Heights are from the cylinder's floor, with the valve shut.

- Job: turns 4 to 8 bar of air into the pull that opens a vacuum valve. At least 290 N is needed at 4 bar.
- Cylinder: 32 mm bore; the air port opens into it up to 1.1 mm above the floor.
- The piston must clear the floor by at least 0.5 mm when shut, or the closing spring's force is lost. With the actuator out of the valve's body it may drop onto the floor; its seal must then stay above the port.
- Stem: 6.92 mm, with a shoulder at 4.6; an M5 thread above it ends at 11.5 and takes a thin nut, 2.5 mm high.
- Seals: O-rings 28 × 2 in the bore and 7 × 1.5 on the stem.
- Stroke 5.2 mm; fixed lugs above, from 12.5.
- 1,500 a year.

Area comes first: a 32 mm bore less the stem is 766 mm², so 4 bar gives 306 N. The piston is turned from 6061-T6 bar, with rim, socket and grooves in one chucking so that both seals share an axis.

It is 31.8 mm across and 5.5 mm thick. A socket 7 mm wide and 3.8 mm deep takes the stem's full diameter and rests on its shoulder, which sets the underside 0.8 mm above the floor. The stem's O-ring sits in this socket, on a smooth diameter instead of a thread, squeezed 21%. The nut clamps the 1.7 mm web above.

The outer groove is 28.5 mm across, for 12% squeeze: enough to seal with little drag. It starts 1.9 mm above the underside, so a piston lying on the floor still has its seal 0.8 mm above the port. At full lift the top is 1 mm below the lugs.

The part in CadQuery (millimetres):

```python
"""Piston. Heights are from its underside, which is 0.8 mm above the cylinder's floor with the valve shut."""

import cadquery as cq

EDGE = 0.3
THIN_GROOVE_W, THICK_GROOVE_W = 2, 2.6
CYLINDER_BORE = 32
GUIDE_D = 7
PISTON_D = CYLINDER_BORE - 0.2
PISTON_T = 5.5
PISTON_GROOVE_D = 28.5
PISTON_SEAL_Z = 3.2
PISTON_HOLE, SOCKET_DEPTH, HUB_GROOVE_D, HUB_SEAL_Z = 5.1, 3.8, 9.3, 1.9


def tube(outer, inner, length, z):
    return (
        cq.Workplane("XY", origin=(0, 0, z))
        .circle(outer / 2)
        .circle(inner / 2)
        .extrude(length)
    )


piston = (
    cq.Workplane("XY")
    .circle(PISTON_D / 2)
    .extrude(PISTON_T)
    .faces("<Z or >Z")
    .edges()
    .chamfer(EDGE)
    .faces(">Z")
    .workplane()
    .hole(PISTON_HOLE)
)
piston = piston.cut(
    tube(CYLINDER_BORE, PISTON_GROOVE_D, THICK_GROOVE_W, PISTON_SEAL_Z - THICK_GROOVE_W / 2)
)
# Socket for the stem's full diameter, so that the hub seal passes clear over the thread
piston = piston.cut(cq.Workplane("XY").circle(GUIDE_D / 2).extrude(SOCKET_DEPTH))
piston = piston.cut(
    cq.Workplane("XY", origin=(0, 0, HUB_SEAL_Z - THIN_GROOVE_W / 2))
    .circle(HUB_GROOVE_D / 2)
    .extrude(THIN_GROOVE_W)
)

result = piston
```
